This part holds the small front wheel of a robot vacuum and swivels with it. Take the swivel axis at floor level as origin, z up, with the wheel trailing towards -y.

- Wheel: 13 mm diameter, 8 mm wide, centre at y -5.5, z 6.5. It turns on a 2 mm steel pin, 14 mm long under a 3.6 mm head.
- Stem: 3 mm steel, on the swivel axis, lower end at z 14.5. It turns in the chassis, which carries its upper end. This part must be fixed to it.
- Bay in the chassis: round, 25.4 mm across at z 5 and 25 at the top, ceiling at z 20.6. The part must not touch the ceiling.

The wheel normally carries 5 N, and 15 N when the robot is set down nose first, with up to 5 N sideways. Keep 3 mm off the floor. Hair and dust are everywhere down there. We build 50,000 robots a year with one each.

Acetal suits this job: it grips pressed pins, slides well if a wheel rubs, and moulds complete. Two side pins in the mould form the axle hole.

A disc 23.4 mm across and 1.8 mm thick leaves 1 mm over the wheel. Its central boss rises to z 20, 0.6 mm short of the ceiling, so the load stays on the stem. The stem is pressed into a 2.96 mm hole over 5.5 mm. 15 N at 5.5 mm of trail gives 83 N mm, and 5 N sideways at the floor, 17 mm below the grip's middle, gives 86: together 119 N mm. The peak pressure there is 6 × 119 / (3 × 5.5²) = 7.9 MPa, which is low for acetal.

Two cheeks reach down to z 3.9. At the axle they are about 2.7 mm thick and clear the wheel by 0.2 mm a side. A 5 N side push bends them with under 5 MPa. The pin is pressed into 1.94 mm holes.

A skirt runs round the disc down to z 10. It is cut away at the rear, because the wheel would otherwise hit it.

The part in FreeCAD (millimetres):

```python
"""Castor fork."""

import math
import FreeCAD as App
import Part
from FreeCAD import Vector

FINE = 0.6  # degrees: deep ribs, bosses and wells
TIGHT = 0.04
SIDES = (1, -1)  # right, left
CASTOR_BAY = (25.4, 20.6)
CASTOR_R = 6.5
CASTOR_W = 8
TRAIL = 5.5
STEM_D = 3
FORK_D = 23.4
FORK_Z = 14
END_PLAY = 0.6
CASTOR_PIN_HOLE = 1.94


def rect(x0, x1, y0, y1, z, r=0):
    if not r:
        return Part.makePolygon([Vector(x0, y0, z), Vector(x1, y0, z), Vector(x1, y1, z), Vector(x0, y1, z), Vector(x0, y0, z)])
    up = Vector(0, 0, 1)
    return Part.Wire([
        Part.makeLine(Vector(x0 + r, y0, z), Vector(x1 - r, y0, z)),
        Part.makeCircle(r, Vector(x1 - r, y0 + r, z), up, 270, 360),
        Part.makeLine(Vector(x1, y0 + r, z), Vector(x1, y1 - r, z)),
        Part.makeCircle(r, Vector(x1 - r, y1 - r, z), up, 0, 90),
        Part.makeLine(Vector(x1 - r, y1, z), Vector(x0 + r, y1, z)),
        Part.makeCircle(r, Vector(x0 + r, y1 - r, z), up, 90, 180),
        Part.makeLine(Vector(x0, y1 - r, z), Vector(x0, y0 + r, z)),
        Part.makeCircle(r, Vector(x0 + r, y0 + r, z), up, 180, 270),
    ])


def prism(x0, x1, y0, y1, z0, z1, draft, r=0):
    """The rectangle at z0, extruded to z1 and narrowing by the draft."""
    x0, x1 = sorted((x0, x1))
    d = abs(z1 - z0) * math.tan(math.radians(draft))
    wide = rect(x0, x1, y0, y1, z0, r)
    narrow = rect(x0 + d, x1 - d, y0 + d, y1 - d, z1, r - d if r else 0)
    return Part.makeLoft([wide, narrow], True, True)


inner, r, top = CASTOR_W / 2 + 0.3, FORK_D / 2, CASTOR_BAY[1] - END_PLAY

# Crown with its skirt, and the stem boss
crown = Part.makeCone(r - 0.2, r, FORK_Z + 1.8 - 10, Vector(0, 0, 10))
crown = crown.cut(Part.makeCone(r - 1.5, r - 1.7, FORK_Z - 10, Vector(0, 0, 10)))
boss = Part.makeCone(3.6, 3.5, top - FORK_Z - 1.8, Vector(0, 0, FORK_Z + 1.8))
fork = crown.fuse(boss).removeSplitter()

# Gap in the skirt for the wheel and legs
fork = fork.cut(prism(-inner - 4.2, inner + 4.2, -r - 1, -TRAIL, 9, FORK_Z, FINE))

# Legs
legs = [prism(s * (inner - 0.15), s * (inner + 2.7), -TRAIL - 3.4, -TRAIL + 3.4, FORK_Z, CASTOR_R - 2.6, FINE, 0.8) for s in SIDES]
fork = fork.multiFuse(legs).removeSplitter()

# Castor pin hole
fork = fork.cut(Part.makeCylinder(CASTOR_PIN_HOLE / 2, 2 * r, Vector(-r, -TRAIL, CASTOR_R), Vector(1, 0, 0)))

# Stem hole, with a lead-in chamfer at the top
stem_r, lead = (STEM_D - TIGHT) / 2, 0.3
fork = fork.cut(Part.makeCylinder(stem_r, top - FORK_Z + 2, Vector(0, 0, FORK_Z - 1)))
fork = fork.cut(Part.makeCone(stem_r, stem_r + lead, lead, Vector(0, 0, top - lead)))

result = fork.removeSplitter()
Part.show(result)
```
